A track's idler is tensioned by an M6 bolt that lies along a 6 mm side plate. The part wanted here is the fixed abutment that the bolt's springs push against.

- The bolt's axis is 7 mm above the plate. Its end must slide through the abutment as the idler moves.
- The springs are discs of 12.5 mm diameter round the bolt. They need a flat, square face.
- The plate has two M4 threads, 15 mm apart, one each side of the bolt's axis.
- Force along the bolt: 150 N cold, 265 N at 70 °C.
- Exposed to water and dirt.
- 400 a year.

The springs decide the height. Their 12.5 mm discs, centred 7 mm above the plate, reach from 0.75 to 13.25 mm, so a block 14 mm high backs them fully.

At 265 N the block tries to tip with 265 × 7 = 1,855 N·mm. A foot 12 mm long resists this over a 6 mm lever, which puts about 155 N on each M4 screw. That is light work for them.

The block is 24 mm wide, with 4.5 mm screw holes at 15 mm. The cross hole for the bolt is 6.4 mm, enough to slide, and leaves 2 mm of metal to each screw hole. It is milled from 6061 bar, which gives the square spring face directly, and the four upright corners are rounded to 3 mm.

CAD program (build123d, mm):

```python
"""Jack block. The jack bolt's end slides in it, and the disc springs bear on its rear face."""

from build123d import *

SIDES = (1, -1)  # either side of the bolt's axis
CLEAR = {3: 3.4, 4: 4.5, 5: 5.5, 6: 6.6}
SEALED = {3: 3.2, 4: 4.3, 5: 5.3, 6: 6.4}  # close holes; the jack bolt slides in the M6 one
PLATE = 6
PLATE_X = 263
JACK_X = 276
JACK_BLOCK = (12, 24, 14)
JACK_SCREWS = 15


def at(origin, z_dir=(0, 0, 1), x_dir=None):
    return Location(Plane(origin=origin, x_dir=x_dir, z_dir=z_dir))


with BuildPart() as block:
    with BuildSketch():
        RectangleRounded(*JACK_BLOCK[:2], 3)
        with Locations([(0, s * JACK_SCREWS / 2) for s in SIDES]):
            Circle(CLEAR[4] / 2, mode=Mode.SUBTRACT)
    extrude(amount=JACK_BLOCK[2])
    with Locations(at((0, 0, JACK_X - PLATE_X - PLATE), (1, 0, 0))):
        Hole(SEALED[6] / 2)

result = block.part
```
